On a drone propeller at up to 3,800 rpm, two folding blades turn on 10 mm posts that stand 44 mm apart on the hub, and this part joins the tops of the posts and closes the stack. Each post is 10 mm high with an M4 thread down its centre; round it sit a blade eye of 24 mm diameter and a wave washer of 22 mm, which pushes up with 40 N. A blade pulls outward with an estimated 1.7 kN at the middle of its post. Dealers take the part off at every blade change; 960 a year.

Without a tie, each post would be a cantilever. Joined at the top, it shares the blade's pull between both ends, so at most about 850 N runs through this part. Its waist is 15 mm wide and has 55 mm² of metal, which gives 15 MPa.

The washers set the rest of the shape. Round ends of 27 mm cover the 22 mm washers and the blade eyes, and 10 mm radii lead from them into the waist. The outline is the same on both sides of the axis, for balance.

It is milled from 7075-T6, 4 mm thick. Strength alone would allow a softer grade, but the screw seats are used at every blade change, and only 1.25 mm is left under each countersink. Countersunk M4 screws centre the part on its posts and leave no heads in the air. The top has a recess 0.5 mm deep inside a 2.5 mm rim.

CAD program (build123d, mm):

```python
"""Hub cap."""

from build123d import *

CLEAR = {3: 3.4, 4: 4.5, 5: 5.5}  # ISO 273 medium
BLADE_PIVOT = 22
CAP_T, CAP_END_D, CAP_WAIST = 4, 27, 15


def both(points):
    """The points and their mirror images in x."""
    return [(s * p[0], *p[1:]) for p in points for s in (-1, 1)]


with BuildPart() as cap:
    with BuildSketch() as face:
        Rectangle(2 * BLADE_PIVOT, CAP_WAIST)
        with Locations(*both([(BLADE_PIVOT, 0)])):
            Circle(CAP_END_D / 2)
        fillet([v for v in face.vertices() if abs(v.X) < BLADE_PIVOT and abs(v.Y) > 1], 10)
    extrude(amount=CAP_T)
    with BuildSketch(Plane.XY.offset(CAP_T)):  # a rim stands all round
        offset(face.sketch, -2.5)
    extrude(amount=-0.5, mode=Mode.SUBTRACT)
    with Locations(*both([(BLADE_PIVOT, 0, CAP_T - 0.5)])):
        CounterSinkHole(CLEAR[4] / 2, 4.5, counter_sink_angle=90)  # ISO 10642 M4

result = cap.part
```
